Each end of a saw's bridge rides on one plate, which joins guide blocks, bridge and drive. x runs outboard from the rack's back, y along the rail from the plate's middle.

- Below: two guide blocks at x -50, y ±200, each with four M8 threads, 12 deep, on a 50 mm square.
- Above: a flat bridge foot, x -150 to -20, y ±295, under a girder whose two webs stand at y ±120. M16 screws at (-122, ±160), (-122, ±265), (-50, ±265); 10 mm dowels at (-122, ±212).
- A drive whose 90 mm nose passes through at x 53.8, y 0, and shifts 6 mm to mesh. Its M8 screws: x 28.8 and 103.8, y ±78.
- M12 x 1 switches at (18, ±108); M8 for a cable arm at (115, 200) and (115, 250).
- M6 cover screws enter the ends at x -100 and 90.
- Load: 11 kN down, 7.5 kN along.
- One pattern for both ends, 120 a year.

All the faces that meet here are level, so one flat plate does the job. It is S355, laser-cut from 25 mm plate and ground on both sides to 24 mm, because blocks, foot and drive all take their alignment from it.

The bridge foot lies right over the guide blocks. The girder's webs stand 80 mm inside the blocks' middles, so the weight bends the plate on its way. The saw's head hangs in front of the bridge, so the front block takes more than the rear one. Were all the weight on it, 11 kN x 80 mm would be 880 N m. On the 149 mm of plate beside the window that makes 62 MPa, even without the foot's help, and S355 yields at 345. With the foot on top, the block screws must not stand proud. Their heads sit in counterbores 9 mm deep, which leaves 15 mm under the head. An M8 x 25 then reaches 10 mm into the block.

A window of 122 x 116 mm lets the drive's nose down and across into mesh. The 24 mm thickness gives the M16 screws a full thread without nuts. The plate is 296 x 620 mm, and turning it round makes the other end's.

The part in build123d (millimetres):

```python
"""End carriage."""

import math
from build123d import *

GROUND = 24
PITCH = {3: 0.5, 4: 0.7, 5: 0.8, 6: 1, 8: 1.25, 10: 1.5, 12: 1.75, 16: 2, 20: 2.5}
CORE = {3: 2.5, 4: 3.3, 5: 4.2, 6: 5, 8: 6.8, 10: 8.5, 12: 10.2, 16: 14, 20: 17.5}
CLEAR = {3: 3.4, 4: 4.5, 5: 5.5, 6: 6.6, 8: 9, 10: 11, 12: 13.5, 16: 17.5}
BLOCK_HOLES = {35: 50, 30: 40}
BLOCK_SINK = {35: 9, 30: 8}  # counterbores over the blocks' screws
MODULE = 2
FEED_A_TURN = 200
PINION_R = FEED_A_TURN / (2 * math.pi)
RACK_W = 24
RAIL_TO_RACK = 50
MESH = RACK_W - MODULE + PINION_R  # from the rack's back to the pinion's axis
SLOT_SPOTS = [(x, y) for x in (-25, 50) for y in (-78, 78)]
SWITCH_OFF = 108  # each overtravel switch opens when it runs off the rack's end
BRIDGE_Y = 1400
CARRIAGE_IN, CARRIAGE_OUT, CARRIAGE_HALF = -153, 143, 310
Y_BLOCKS = [(-RAIL_TO_RACK, y) for y in (-200, 200)]
FOOT_BOLTS = [(x, s * y) for x, y in ((-122, 160), (-122, 265), (-50, 265)) for s in (-1, 1)]
FOOT_DOWELS = [(-122, -212), (-122, 212)]
HOOD_SPOTS = [(x, -GROUND / 2) for x in (-100, 90)]
Y_CHAIN_END = 1640
SIDES = (-1, 1)
CUT = Mode.SUBTRACT


def at_y(y):
    """The plane of (x, z), looking to the front."""
    return Plane.XZ.offset(-y)


def squares(middles, side):
    return [(u + a * side / 2, v + b * side / 2) for u, v in middles for a in SIDES for b in SIDES]


def moved(spots, u, v, turn=0):
    """A hole pattern, turned and then shifted."""
    return [(p.X + u, p.Y + v) for p in (Vector(*s).rotate(Axis.Z, turn) for s in spots)]


def block(x0, x1, y0, y1, z0, z1, mode=Mode.ADD):
    with Locations(((x0 + x1) / 2, (y0 + y1) / 2, (z0 + z1) / 2)):
        Box(abs(x1 - x0), abs(y1 - y0), abs(z1 - z0), mode=mode)


def outline(plane, corners):
    """A sketch through the corners (u, v), or (u, v, radius)."""
    with BuildSketch(plane) as sketch:
        Polygon(*[c[:2] for c in corners], align=None)
        for u, v, radius in (c for c in corners if len(c) == 3 and c[2]):
            fillet(sketch.vertices().sort_by_distance((u, v, 0))[0], radius)
    return sketch.sketch


def slab(plane, corners, thickness, mode=Mode.ADD):
    extrude(outline(plane, corners), thickness, dir=plane.z_dir, mode=mode)


def rounds(plane, spots, d, height, mode=Mode.ADD):
    """Cylinders that stand on the plane; a negative height hangs them under it."""
    with Locations(*[plane.location * Pos(u, v, height / 2) for u, v in spots]):
        Cylinder(d / 2, abs(height), mode=mode)


def holes(plane, spots, d, depth):
    """Holes into the plane; a negative depth drills them from its other side."""
    rounds(plane, spots, d, -depth, CUT)


def tapped(plane, spots, d, depth):
    """Blind threads, drilled three pitches deeper."""
    holes(plane, spots, d, depth)
    holes(plane, spots, CORE[d], depth + math.copysign(3 * PITCH[d], depth))


def counterbored(plane, spots, d, depth, sink):
    holes(plane, spots, CLEAR[d], depth)
    holes(plane, spots, {6: 11, 8: 15, 10: 18}[d], math.copysign(sink, depth))


def drive_window(top, u, v, turn, t=GROUND):
    """The opening and the threads for a rack drive whose pinion stands at (u, v), and for its two switches."""
    slab(top, [(*p, 12) for p in moved([(-58, -58), (64, -58), (64, 58), (-58, 58)], u, v, turn)], -t, CUT)
    holes(top, moved(SLOT_SPOTS, u, v, turn), 8, t)
    holes(top, moved(SWITCH_SPOTS, u, v, turn), 12, t)


SWITCH_SPOTS = [(18 - MESH, s * SWITCH_OFF) for s in SIDES]
ARM_SPOTS = [(115, y) for y in (Y_CHAIN_END - BRIDGE_Y - 40, Y_CHAIN_END - BRIDGE_Y + 10)]

with BuildPart() as carriage:
    block(CARRIAGE_IN, CARRIAGE_OUT, -CARRIAGE_HALF, CARRIAGE_HALF, -GROUND, 0)
    drive_window(Plane.XY, MESH, 0, 0)
    counterbored(Plane.XY, squares(Y_BLOCKS, BLOCK_HOLES[35]), 8, GROUND, BLOCK_SINK[35])
    holes(Plane.XY, FOOT_BOLTS, 16, GROUND)
    holes(Plane.XY, FOOT_DOWELS, 10, GROUND)
    holes(Plane.XY, ARM_SPOTS, 8, GROUND)
    for s in SIDES:
        tapped(at_y(s * CARRIAGE_HALF), HOOD_SPOTS, 6, -s * 14)

result = carriage.part
```
